- Houses a gyroscope and compass on the crossbar of a field robot's hoop, far from the motors. One a year.
- Datum: x across the robot, y up, z away from the crossbar; z = 0 touches the tube.
- Crossbar: 22 mm tube along x at y = 9. Two M4 screws come out of it at x = ±14 and take nuts inside.
- Contents: gyroscope 33 x 36 x 20 mm on a 3 mm pad, plus leads.
- Lid: 66 x 92 mm with 5 mm corner chamfers, seated at z = 38. Four 2.9 mm tapping screws hold it at x = ±24, y = ±38. Its spigot, 36 x 85.4 mm, goes 2 mm in.
- Leads: one cable through an M12 gland in the underside; a 2.5 mm beacon lead from each side at y = 9, z = 6.
- Must not disturb the compass. Rain and sun.

The compass rules out a steel housing, and a single box a year rules out a mould. Sintered PA12 is non-magnetic and lets walls, columns and ports come out in one piece. The housing alone doesn't meet the need, though: ordinary steel screws and nuts, some 30 mm from the compass, would disturb it. The tube screws with their nuts and washers, and the lid's screws, are therefore of A4 stainless steel, which is all but non-magnetic.

The box follows the lid's outline, 66 x 92 mm, and is 38 mm deep, with floor and walls of 3 mm. The gyroscope lies below the two tube screws, so their nuts stay within reach of a key. On its pad it stands 26 mm above the back face, well under the lid.

Four corner columns take the tapping screws in 2.3 mm core holes. They stand clear of the lid's spigot. The gland's 12.3 mm hole is in the underside, where water drips off. The beacon leads enter through 4.5 mm holes in the side walls, level with the tube along which they run. These two holes are not sealed, so the box sheds rain but isn't watertight. The gland fills its own hole, so without a drain, water that gets in would have no way out but the lid's joint. A 4 mm hole therefore goes through the underside at x = 15, z = 8, clear of gland nut and column.

The part in OpenSCAD (millimetres):

```openscad
// Sensor box.
// Its floor, z = 0, lies against the crossbar; +y is up. Its screws, nuts and
// washers are of A4 stainless steel, for the compass.

$fn = 96;
eps = 0.01;

HOOP_Z = 877;
BOX = [48, 66, 92];
BOX_Z = 868;
BOX_LID = 10;
BOX_PIN_Y = 14;
BOX_SCREW = [24, 38];
BOX_WALL = 3;
BOX_PORT = 6;
DRAIN_D = 4;  // in the underside, clear of gland nut and column
DRAIN_X = 15;
DRAIN_Z = 8;
CLEAR_M4 = 4.5;
SIDES = [-1, 1];

depth = BOX[0] - BOX_LID;

// A through hole down the local -Z.
module bore(d, depth) {
    translate([0, 0, -depth - eps])
        cylinder(d = d, h = depth + 2 * eps);
}

module outline(c = 5) {
    hull() {
        square([BOX[1] - 2 * c, BOX[2]], center = true);
        square([BOX[1], BOX[2] - 2 * c], center = true);
    }
}

module shell(c = 1) {
    hull() {
        linear_extrude(eps)
            offset(delta = -c)
                outline();
        translate([0, 0, c])
            linear_extrude(depth - c)
                outline();
    }
}

// The inside, less the screw columns in its corners.
module cavity() {
    difference() {
        square([BOX[1] - 2 * BOX_WALL, BOX[2] - 2 * BOX_WALL], center = true);
        for (i = SIDES, j = SIDES)
            translate([i * BOX_SCREW[0] * 1.1, j * BOX_SCREW[1] * 1.05])
                offset(r = 4)
                    square([15 - 2 * 4, 14 - 2 * 4], center = true);
    }
}

module sensor_box() {
    difference() {
        shell();
        translate([0, 0, BOX_WALL])
            linear_extrude(depth)
                cavity();
        for (i = SIDES, j = SIDES)
            translate([i * BOX_SCREW[0], j * BOX_SCREW[1], depth])
                bore(2.3, depth);
        for (s = SIDES)
            translate([s * BOX_PIN_Y, HOOP_Z - BOX_Z, BOX_WALL])
                bore(CLEAR_M4, BOX_WALL);
        translate([0, -BOX[2] / 2, depth / 2 + 2])
            rotate([90, 0, 0])
                bore(12.3, BOX_WALL);
        translate([DRAIN_X, -BOX[2] / 2, DRAIN_Z])
            rotate([90, 0, 0])
                bore(DRAIN_D, BOX_WALL);
        for (s = SIDES)
            translate([s * BOX[1] / 2, HOOP_Z - BOX_Z, BOX_PORT])
                rotate([0, s * 90, 0])
                    bore(4.5, BOX_WALL);
    }
}

sensor_box();
```
